Please design the upper half of a quadcopter's frame. With the belly below, it clamps four arm forks.

Datum: middle of the seam, x to the tail, z up.

- Forks: 20 mm spigots in the seam plane, gripped from 10.5 to 32.5 mm inboard of (−134.7, ±90.1) and (134.5, ±79.4), heading ±122° and ±53° from x. A wedge key on each inner end, 12.4 mm high from the axis, sets the roll; front keys lean 20° forward.
- Belly: M4 screws 14.8 mm either side of each spigot, 21.5 mm inboard. Its rim stops 0.4 mm below the seam, so that the screws clamp the forks alone; a bead of silicone seals the gap.
- Load: 43 N upward, 310 mm outside those points.
- Top at z = 16: nose, M3 at (−88, ±63.2) and (−40, ±63.2); spine, M3 from below at x = −10 and 110; battery runners along x, at y = ±14.5 and ±50.5, out to ±52.2. Their undersides are 0.2 mm above the top at x = 105 and rise to 1.5 mm at x = −20.
- Circuit board at z = 21: M3 at (−108, ±26) and (−56, ±26).
- Cables pass down at x = −46 to −38, y within ±30.

Rain reaches the top. 5,000 a year.

The forks set the structure. Each spigot rests in a rib and in the outer wall, about 20 mm apart, so the arm's moment puts 43 × 341/20 = 730 N on the outer seat.

Saddles, ribs and bosses in one thin shell suit die casting in A380, and 5,000 a year pays for the die. Walls are 2 mm, with three ribs 6 mm deep across the roof. The saddles are 19.96 mm across, so that the screws draw them tight on the 20 mm spigots, and notches take the keys. The M4 threads are 11 mm deep, in 8.6 mm bosses beside each saddle.

On top, two low rails guide the outer battery runners, and short ramps, 1.15 mm high, bear the packs' front ends, where the runners rise: they cut the gap there from 1.4 to 0.25 mm. The cables pass a 13 × 92 mm hatch. Its 4 mm kerb keeps water on the deck from running in. The screw holes of nose and spine have no such guard. Threads right through the roof would let rain seep in past the nose's screws, so these holes are blind: 7 mm of thread, drilled 8.5 mm deep, in bosses that reach 11 mm below the top. The spine's two 3.5 mm holes must go through, and leave a gap round their screws; a bead of silicone, laid round each hole before the spine's foot is set down, keeps the rain out. Four posts carry the circuit board 5 mm above the top, so that its threads open higher than the kerb.

The part in CadQuery (millimetres):

```python
"""Deck."""

import math
import cadquery as cq

WALL = 2.0
PITCH = {2.5: 0.45, 3: 0.5, 4: 0.7, 5: 0.8}  # metric coarse
UP, DOWN = (0, 0, 1), (0, 0, -1)
ARMS = {"front": ((-299, 353), 122, 310, 20), "rear": ((306, 307), 53, 285, 0)}
SPIGOT_D = 20
SPIGOT_FROM = -32.5
SPIGOT_TO = -10.5
KEY_R = 12.4
KEY_FLANK = 30
FRAME_FRONT = -138
FRAME_REAR = 134
FRAME_HALF = 70
DECK_H = 16
CLAMP_X, CLAMP_Y, BOSS_D = -21.5, 14.8, 6.6
HATCH, KERB_H = (-48, -35, -46, 46), 4  # the way for the leads through the deck
FLIGHT_Z = 5
FLIGHT_HOLES = [(-108, 26), (-56, 26)]
NOSE_LUGS = [(-88, 63.2), (-40, 63.2)]
PACK_Y = 37.5
PACK_FRONT = -28
PACK_RIBS = (-23, 13)
RAIL_Y = 52.5
PACK_PAD = 1.15
SPINE_SCREWS = (-10, 110)


def lean(depth, draft):
    return depth * math.tan(math.radians(draft))


def both(points):
    """The points, and their mirror images across the middle plane."""
    return [(x, side * y) for side in (1, -1) for x, y in points]


def whole(half):
    """A symmetric outline from its half."""
    return [*half, *((x, -y) for x, y in reversed(half))]


def outline(points, radius=0, inset=0):
    """A polygon with rounded corners, drawn in by inset."""
    turning = sum(a[0] * b[1] - a[1] * b[0] for a, b in zip(points, [*points[1:], points[0]]))
    corners = points if turning > 0 else points[::-1]
    wire = cq.Wire.makePolygon([cq.Vector(x, y, 0) for x, y in corners], close=True)
    if inset:
        wire = wire.offset2D(-inset, "intersection")[0]
    if radius:
        face = cq.Face.makeFromWires(wire)
        wire = face.fillet2D(radius, face.Vertices()).outerWire()
    return wire


def rect(x0, x1, y0, y1, radius=0, inset=0):
    return outline([(x0 + inset, y0 + inset), (x1 - inset, y0 + inset), (x1 - inset, y1 - inset), (x0 + inset, y1 - inset)], radius)


def prism(wire, z0, z1, draft):
    """The outline extruded from z0 to z1, narrowing by the draft."""
    narrow = wire.offset2D(-lean(abs(z1 - z0), draft), "intersection")[0]
    sections = [wire.moved(cq.Location((0, 0, z0))), narrow.moved(cq.Location((0, 0, z1)))]
    return cq.Workplane(obj=cq.Solid.makeLoft(sections, True))


def spun(profile):
    """A profile of (radius, height) revolved about Z."""
    return cq.Workplane("XZ").polyline(profile).close().revolve(360, (0, 0, 0), (0, 1, 0))


def pegs(d, z0, z1, at, draft):
    """Round bosses or holes of diameter d at z0, narrowing toward z1."""
    peg = spun([(0, z0), (d / 2, z0), (d / 2 - lean(abs(z1 - z0), draft), z1), (0, z1)]).val()
    return cq.Workplane("XY").pushPoints(at).eachpoint(lambda loc: peg.moved(loc))


def tapped(at, way, d, deep, drilled):
    """A hole of (mouth, way in, thread, thread's depth, drill's depth); a through hole has both depths alike."""
    core = (d - PITCH[d]) / 2
    rest = [(core, deep), (core, drilled), (0, drilled + 0.6 * core)] if drilled > deep else [(0, deep)]
    cutter = spun([(0, -0.5), (d / 2, -0.5), (d / 2, deep), *rest]).val()
    return cq.Workplane(obj=cutter.moved(cq.Location(cq.Plane(at, (1, 0, 0), way))))


def heading(which, side, turn=0):
    angle = math.radians(ARMS[which][1] + turn)
    return cq.Vector(math.cos(angle), side * math.sin(angle), 0)


def fold_plane(which, side, rolled=True):
    """At the fold station: the normal out along the arm, x the way it folds."""
    (x, y), _, length, roll = ARMS[which]
    out, across = heading(which, side), heading(which, side, -90 if which == "front" else 90)
    roll = math.radians(roll * rolled)
    fold = across * math.cos(roll) + cq.Vector(*UP) * math.sin(roll)
    return cq.Plane(cq.Vector(x, side * y, 0) - out * length, fold, out)


def corner(which, points, side=1):
    """Places in plan, from places along and across an arm."""
    plane = fold_plane(which, side, False)
    return [(plane.origin + plane.zDir * x + plane.xDir * y).toTuple()[:2] for x, y in points]


CORNERS = [(which, side) for which in ARMS for side in (1, -1)]
LUG = [(CLAMP_X, -19.6), (SPIGOT_TO, -15), (SPIGOT_TO, 15), (CLAMP_X, 19.6)]
FRAME = whole([(FRAME_FRONT, 48), *corner("front", LUG), (-96, FRAME_HALF), (100, FRAME_HALF), *corner("rear", LUG[::-1]), (FRAME_REAR, 38)])
CLAMP_SCREWS = [point for which, side in CORNERS for point in corner(which, both([(CLAMP_X, CLAMP_Y)]), side)]

under = DECK_H - WALL

# The shell, with a saddle in a rib and the outer wall for each fork.
body = prism(outline(FRAME, 4), 0, DECK_H, 1.5)
deck = body.edges(">Z").fillet(1.8)
deck = deck.cut(prism(outline(FRAME, 2, WALL), 0, under, 1.5))
for which, side in CORNERS:
    rib = [(SPIGOT_FROM, -26), (SPIGOT_FROM + 2.6, -26), (SPIGOT_FROM + 2.6, 22), (SPIGOT_FROM, 23.5)]
    deck = deck.union(prism(outline(corner(which, rib, side)), under, 0, 1.5).intersect(body))
for point in CLAMP_SCREWS:
    deck = deck.union(pegs(8.6, under, 0, [point], 1.5).intersect(body))

# The seats of the spigots, which the frame's screws draw tight, and the notches of their keys.
# A wedge above and below the spigot sets the fork's roll, upright or tilted.
play = 0.02
root, tip = SPIGOT_D / 2 - 1, 1 + play
flank = lean(KEY_R - root, KEY_FLANK)
wedge = [(-tip - flank, root), (-tip, KEY_R + play), (tip, KEY_R + play), (tip + flank, root)]
for which, side in CORNERS:
    seat = cq.Workplane(fold_plane(which, side)).workplane(offset=SPIGOT_FROM - 1)
    deck = deck.cut(seat.circle((SPIGOT_D - 0.04) / 2).extrude(SPIGOT_TO - SPIGOT_FROM + 2))
    for end in (1, -1):
        key = cq.Workplane(fold_plane(which, side)).workplane(offset=SPIGOT_FROM - 1)
        deck = deck.cut(key.polyline([(y, end * z) for y, z in wedge]).close().extrude(4.4))

# Nose lugs, closed below, against rain
for x, y in both(NOSE_LUGS):
    reach, depth = 65.4 - abs(y), 11 - WALL
    narrow = BOSS_D - 2 * lean(depth, 2)
    lug = (
        cq.Workplane("XY", origin=(x, y + math.copysign(reach / 2, y), under))
        .slot2D(reach + BOSS_D, BOSS_D, 90)
        .workplane(offset=-depth)
        .slot2D(reach + narrow, narrow, 90)
        .loft(ruled=True)
    )
    deck = deck.union(lug)

deck = deck.union(pegs(BOSS_D, DECK_H, DECK_H + FLIGHT_Z, both(FLIGHT_HOLES), 2))
for side in (1, -1):
    deck = deck.union(prism(rect(-20, 112, side * (RAIL_Y + 1) - 1, side * (RAIL_Y + 1) + 1), DECK_H, DECK_H + 1.8, 3))

# Ramps that take up the draft of the packs' ribs, and lead their plugs in.
for _, y in both([(0, PACK_Y + rib) for rib in PACK_RIBS]):
    deck = deck.union(prism(rect(PACK_FRONT + 7, PACK_FRONT + 19, y - 2.6, y + 2.6), DECK_H, DECK_H + PACK_PAD, 30))

for x in (-22, 22, 70):
    deck = deck.union(prism(rect(x - 1, x + 1, -FRAME_HALF + 1, FRAME_HALF - 1), under, under - 6, 2))

deck = deck.union(prism(rect(*HATCH, 5.6, -1.7), DECK_H, DECK_H + KERB_H, 2))
deck = deck.cut(prism(rect(*HATCH, 4), under, DECK_H + KERB_H, 2))
deck = deck.cut(pegs(3.5, under, DECK_H, [(x, 0) for x in SPINE_SCREWS], 2))  # sealed with silicone under the spine's foot

for x, y in CLAMP_SCREWS:
    deck = deck.cut(tapped((x, y, 0), UP, 4, 11, 13))
for x, y in both(NOSE_LUGS):
    deck = deck.cut(tapped((x, y, DECK_H), DOWN, 3, 7, 8.5))
for x, y in both(FLIGHT_HOLES):
    deck = deck.cut(tapped((x, y, DECK_H + FLIGHT_Z), DOWN, 3, 7, 7))

result = deck
```
